- Middle piece of a helium bypass valve: guides the poppet, holds its spring and sets the opening pressure, about 15 bar.
- Distances from the inlet housing's flange face, along the axis.
- Inlet housing: 18 mm seal bore, 20 to 38; M20 × 1 thread, 42 to 54; lock screw from the side at 58.5; mouth at 63.
- Outlet housing: mouth at 77; M20 × 1 thread to 91; 18 mm seal bore, 95 to 117. Both threads are right-handed, and both housings are fixed in place.
- Poppet: 12.92 mm in diameter, its tail at 55 when shut; it may lift 3 mm.
- Spring: 10.4 mm outside, 2.8 N/mm, from 30 to 108. The poppet seals on 44 mm².
- Gas flows through the poppet and on into the outlet housing.
- Seals: two O-rings 15.5 × 1.5. Proof pressure 27.5 bar.
- 1,500 a year, each adjusted from outside.

The spring has to be adjustable while both housings stay put. With two right-handed threads, turning the sleeve shifts it the same way in both housings: the spring's length changes, the valve's does not. One turn is 1 mm, or 2.8 N / 44 mm² = 0.6 bar.

It is turned from 24 mm hexagon brass bar. The bar's own flats remain from 66 to 73 mm, between the two mouths, where a spanner reaches them. At the middle setting the lock screw presses on a plain stretch beside the thread.

Inside, a 13 mm bore guides the poppet. At 58 mm it narrows to 11.5, and that step stops the poppet after 3 mm; each turn inward takes 1 mm off this lift. The narrower bore holds the spring up to 108 mm; a 6 mm hole lets the gas out.

Near each end a groove 15.6 mm across squeezes its O-ring by a fifth. Gas pushes the housings apart with 2.75 × 254 = 700 N, only 5 MPa at the thread's root.

The model, in build123d:

```python
"""Bypass sleeve. It is screwed into both housings and carries the gas's thrust between them. Both threads are right-handed, so turning it sets the spring and leaves the valve's length alone."""

from build123d import *

X = Vector(1, 0, 0)
Z = Vector(0, 0, 1)
ON = (Align.CENTER, Align.CENTER, Align.MIN)
MANIFOLD_WAY = 6
BYPASS_LIFT = 3
BYPASS_SPRING = (30, 108)
BYPASS_GROOVES = (32, 102)
BYPASS_BORE = 18
BYPASS_GUIDE = 13
BYPASS_THREAD = (20, 1)
SLEEVE_ENDS = (28, 112)
SLEEVE_THREAD_ZS = [(44, 56), (88, 75)]
SLEEVE_GROOVE = (7.8, 2.2)
BYPASS_TAIL = 55
SLEEVE_HEX = (24, 66, 73)  # flats, from, to
BYPASS_CUPS = (10.8, 11.5)


def along(point, way=Z, across=None):
    """A place whose z axis points along way; on upright faces its y axis points up."""
    way = Vector(way)
    return Location(Plane(Vector(point), across or (X if abs(way.Z) > 0.999 else Z.cross(way)), way))


def boss(points, way, d, length, mode=Mode.ADD):
    with Locations(*[along(point, way) for point in points]):
        Cylinder(d / 2, length, align=ON, mode=mode)


def drill(points, way, d, depth):
    boss(points, way, d, depth, Mode.SUBTRACT)


def outline(points, plane=Plane.XY):
    """A face from its corners; on a plane, a third number rounds that corner."""
    face = Face(Wire.make_polygon([corner[:2] if isinstance(corner, tuple) else corner for corner in points]))
    for u, v, radius in [corner for corner in points if isinstance(corner, tuple) and len(corner) > 2]:
        face = face.fillet_2d(radius, [face.vertices().sort_by_distance((u, v))[0]])
    return plane * face


def turn(profile, mode=Mode.ADD):
    """Revolves a closed profile of (radius, z) about z."""
    revolve(outline(profile, Plane.XZ), Axis.Z, mode=mode)


def ring_groove(groove, z, way):
    inner, outer, deep = groove
    turn([(inner, z), (outer, z), (outer, z + way * deep), (inner, z + way * deep)], Mode.SUBTRACT)


def bore(*steps):
    """A stepped bore on the z axis; each step is (diameter, from, to)."""
    for d, z0, z1 in steps:
        drill([(0, 0, min(z0, z1))], Z, d, abs(z1 - z0))


def hexagon(flats, z0, z1):
    with BuildPart() as bar:
        with BuildSketch(Plane.XY.offset(z0)):
            RegularPolygon(flats / 2, 6, major_radius=False)
        extrude(amount=z1 - z0)
        face, past, drop = 0.48 * flats, 0.6 * flats, 0.07 * flats
        turn([(0, z0), (face, z0), (past, z0 + drop), (past, z1 - drop), (face, z1), (0, z1)], Mode.INTERSECT)
    add(bar.part)


r, crest, (nose, tail), ((start, _), (end, _)) = BYPASS_BORE / 2 - 0.05, BYPASS_THREAD[0] / 2, SLEEVE_ENDS, SLEEVE_THREAD_ZS
with BuildPart() as sleeve:
    turn([(0, nose), (r - 0.55, nose), (r, nose + 1), (r, start), (crest, start + 1), (crest, end - 1), (r, end), (r, tail - 1), (r - 0.55, tail), (0, tail)])
    hexagon(*SLEEVE_HEX)
    for z in BYPASS_GROOVES:
        ring_groove((SLEEVE_GROOVE[0], crest, SLEEVE_GROOVE[1]), z, 1)
    bore((BYPASS_GUIDE, nose, BYPASS_TAIL + BYPASS_LIFT), (BYPASS_CUPS[1], BYPASS_TAIL, BYPASS_SPRING[1]), (MANIFOLD_WAY, BYPASS_SPRING[1], tail))

result = sleeve.part
```
